The electronics of a floor-standing arm trainer lie on a base plate and need a cover in two halves. This is the right half. Datum: the plate's top is z = 0, the swing axis is x = y = 0, x runs right and y to the rear.

- The plate is 6 mm thick and reaches to x = 140, from y = -160 to 373. Cover its upper edge.
- Four posts with M4 threads end at z = 55, at (112, -146), (118, 256), (24, 362) and (20, -66).
- A flat rear panel closes the back; its outer face is at y = 375.
- A column 71 across rises at (0, 0), a motor tower 106 across at (0, 306).
- Parts turn overhead from z = 62 up. The cover must come off sideways beneath them.
- The left half meets it at x = 0, with a rubber strip between whose web is 1.5 thick.
- Flame class V-0; wiped daily.
- Five a year, with little money for tools.

The cover is a large, shallow shell that must resist flame, at five a year. I vacuum form it from 3 mm sheet of flame-retardant ABS, class V-0, over a simple tool. Clamped close round the tool, 1715 cm² of sheet become about 2610 cm² of shell for both halves, so it thins to 3 x 1715 / 2610 = 2.0 mm on average, and the walls more than the top, which may stay near 3; the program draws 2 throughout. V-0 is listed down to a least thickness: the sheet's listing must reach down to the thinnest wall, which is to be measured on the first shell.

The walls have 4° of draft, the plan's corner a radius of 30 and the top edge 14, so that the sheet releases and isn't drawn thin at a sharp corner. The shell is 62 high. Its top lies on the posts and ends at z = 57 as drawn, and at 58 at most, 4 below the turning parts, and its skirt hangs 5 below the plate's top.

The formed shape runs on to y = 418 and is trimmed at 375, where the side wall is still straight, so it meets the panel squarely. The inner edge stops at x = 0.75, half the strip's web; the strip's grooves must fit the top's thickness as measured on the first shell. The openings for column (82) and tower (108) are cut by that edge, so the half slides off sideways. The screw holes are 5.5 for M4, which takes up the scatter of forming.

CAD program (build123d, mm):

```python
"""Right base cover. Here z = 0 is the skirt's lower edge, 5 below the plate's top; x and y are as in the brief."""

from math import cos, radians, sin
from build123d import *

CLEAR = {2: 2.4, 2.5: 2.9, 3: 3.4, 4: 4.5, 5: 5.5, 6: 6.6, 8: 9}
BEAM_W = 20
REAR_Y = 363
DECK_REAR = REAR_Y + BEAM_W / 2
COVER_HALF = 147
COVER_FRONT = -168
COVER_H = 62
COVER_WALL = 2
DRAFT = 4
COVER_SEAM, HALF_COVER_SCREWS = 1.5, [(112, -146), (118, 256), (24, 362), (20, -66)]  # each half slides out sideways from under the turning parts
PANEL_T = 2
TOWER_R = 53
SWING_CENTRES = 306
SWING_BODY = 78
UP = (0, 0, 1)
UNDER = (Align.CENTER, Align.CENTER, Align.MAX)
CUT = Mode.SUBTRACT


def outline(points, plane=Plane.XY):
    """A polygon of corners (x, y); a third number rounds that corner."""
    with BuildSketch() as shape:
        with BuildLine():
            Polyline(*[p[:2] for p in points], close=True)
        make_face()
        for x, y, radius in (p for p in points if len(p) > 2):
            fillet(shape.vertices().sort_by_distance((x, y, 0))[0], radius)
    face = shape.face()
    return plane * (face if face.normal_at().Z > 0 else -face)


def seats(points, out):
    return [Plane(point, z_dir=out).location for point in points]


def drill(points, out, d, depth, sink=0):
    """Holes from points on a face that looks toward out; sink: the diameter of a 90 degree mouth."""
    with Locations(*seats(points, out)):
        Cylinder(d / 2, depth, align=UNDER, mode=CUT)
        if sink:
            Cone(d / 2, sink / 2, (sink - d) / 2, align=UNDER, mode=CUT)


def round_off(part, radius, face=-1):
    fillet(part.faces().filter_by(Plane.XY).sort_by(Axis.Z)[face].outer_wire().edges(), radius)


def drafted(plan, height, edge):
    """The shape of a forming tool: a plan drawn up with draft, its top edge rounded."""
    with BuildPart() as part:
        extrude(plan, height, taper=DRAFT)
        round_off(part, edge)
    return part.part


def base_cover_form(inset, below=0):
    grow = below * sin(radians(DRAFT)) / cos(radians(DRAFT)) - inset
    half, front, rear, r = COVER_HALF + grow, COVER_FRONT - grow, DECK_REAR + 45 + grow, 30 + grow
    return drafted(outline([(-half, front, r), (half, front, r), (half, rear, r), (-half, rear, r)], Plane.XY.offset(-below)), COVER_H - inset + below, 14 - inset)


COVER_HOLES = [((0, 0), SWING_BODY + 4), ((0, SWING_CENTRES), 2 * TOWER_R + 2)]
side = 1

with BuildPart() as part:
    add(base_cover_form(0))
    add(base_cover_form(COVER_WALL), mode=CUT)
    split(bisect_by=Plane.XZ.offset(-DECK_REAR - PANEL_T))
    split(bisect_by=Plane((side * COVER_SEAM / 2, 0, 0), z_dir=(side, 0, 0)))
    for at, d in COVER_HOLES:
        drill([(*at, COVER_H)], UP, d, 5)
    drill([(side * x, y, COVER_H) for x, y in HALF_COVER_SCREWS], UP, CLEAR[5], 5)

result = part.part
```
